The side door of an airborne cargo box needs something to shut against at its free edge, and something for its latch to grip. Measure x from the middle of the 582 mm side, height from the box's underside, and depth inward from the outer face of the corner post. The post's flange is 3 mm thick and covers x = 261 to 291, with M5 holes at x = 271 and heights of 50, 158, 266 and 374. The shut door's edge is at x = 259 and its inner face 3 mm deep. A steel latch cam turns in behind, reaches x = 257 and grips at a depth of 6 mm. The end wall's inner face is at x = 285, and a floor rail reaches up to 30 mm. Ten a year.

The door's inner face and the back of the post's flange are at the same depth, so a flat strip behind the post serves both. The cam grips 3 mm farther in, which fixes the strip's thickness at 3 mm.

I make it 35 mm wide, from x = 249 to 284. It shows 12 mm past the post: the door laps it by 10 mm and the cam by 8 mm. On the other side 1 mm is left to the end wall.

The strip runs 362 mm up from just above the rail, so the door's edge is backed over nearly its whole height, and all four of the post's screws hold it. A short tab at the latch would leave the rest of that edge without a stop.

A steel cam rubs here at every closing, so I use 6061 and not clear plastic. It is laser-cut flat and left bare, with 3 mm corners and no bends.

The part in CadQuery (millimetres):

```python
"""Door strike. x runs from the middle of the side and y is the height above the box's underside; z runs outward from the strip's inner face, which lies 6 mm deep."""

import cadquery as cq

CLEAR = {3: 3.4, 4: 4.5, 5: 5.5, 6: 6.6}  # ISO 273 medium holes
BOX_L = 582
ANGLE_W, ANGLE_T = 30, 3
WALL_T, WALL_H, WALL_PLAY = 3, 362, 1
BOX_SCREW_IN = 20
WALL_SCREW_Z = (50, 158, 266, 374)
STRIKE_W = 35
STRIKE_X = BOX_L / 2 - ANGLE_T - WALL_T - WALL_PLAY - STRIKE_W  # its free edge

strike = (
    cq.Workplane("XY", origin=(STRIKE_X, ANGLE_W + WALL_PLAY, 0))
    .box(STRIKE_W, WALL_H, WALL_T, centered=False)
    .edges("|Z")
    .fillet(3)
    .faces(">Z")
    .workplane(origin=(0, 0, 0))
    .pushPoints([(BOX_L / 2 - BOX_SCREW_IN, z) for z in WALL_SCREW_Z])
    .hole(CLEAR[5])
)

result = strike
```
